- One of three equal discs that, stacked, form the 18 mm long barrel of a small winch drum.
- Datum: the drum's axis.
- The barrel must take 495 mm of line in a single layer. The line is 3.8 mm thick: two 1.4 mm leads round a 1 mm cord.
- A slip ring capsule, 12.5 across and 13 long, lies on the axis. The leads come out of it and must reach the barrel's surface without a sharp bend.
- The cord enters through the outer flange, 16 from the axis, in line with the leads.
- Four M3 screws on a 22 mm circle, at 45 degrees to the leads' way out, clamp the stack to the servo's horn.
- Line pull: 10 N in use, 35 N if it jams.
- Outdoor dust. Six discs a year.

The barrel's diameter comes from the single layer. At 44 mm the line's middle runs on 47.8 mm, so a turn takes 150 mm and 495 mm makes 3.3 turns. They are 3.3 × 3.8 + 3.8 = 16.3 mm wide, within the 18 mm.

Three layers of 6 mm plywood make up that length, and the laser cuts the slot and all the holes at once. A jam puts 35 N × 23.9 mm = 0.84 N m on the drum, or 19 N on each screw, which wood can bear.

The bore is 12.7 mm, 0.2 more than the capsule. A slot 4.5 mm wide runs from it to the rim and takes the leads, and the cord where it comes in from the flange. At the rim its corners are rounded to 5 mm, so the leads bend gently onto the barrel. Nearly 4 mm of wood is left between slot and screw holes.

The model, in FreeCAD:

```python
"""Drum core."""

import math
import FreeCAD as App
import Part
from FreeCAD import Vector

T = 6
FIT = 0.2
M3_HOLE = 3.4
BARREL_D = 44
DRUM_PCD = 22
SLIP_RING = (12.5, 13)
DRUM_BORE = SLIP_RING[0] + FIT
LEAD_SLOT, LEAD_SLOT_R = 4.5, 5  # the leads pass from the bore to the barrel


def polar(radius, angle):
    return radius * math.cos(math.radians(angle)), radius * math.sin(math.radians(angle))


def ring(pcd, count=4, start=45):
    return [polar(pcd / 2, start + k * 360 / count) for k in range(count)]


def holes(points, d):
    return [Part.makeCylinder(d / 2, T, Vector(x, y, 0)) for x, y in points]


core = Part.makeCylinder(BARREL_D / 2, T)
core = core.cut(Part.makeBox(LEAD_SLOT, BARREL_D, T, Vector(-LEAD_SLOT / 2, 0, 0)))
for hole in holes([(0, 0)], DRUM_BORE) + holes(ring(DRUM_PCD), M3_HOLE):
    core = core.cut(hole)
core = core.removeSplitter()

# the two upright edges at the mouth of the slot
mouth = [
    e for e in core.Edges
    if e.BoundBox.ZLength > T / 2 and e.CenterOfMass.y > BARREL_D / 2 - 1
]
core = core.makeFillet(LEAD_SLOT_R, mouth)

result = core
Part.show(result)
```
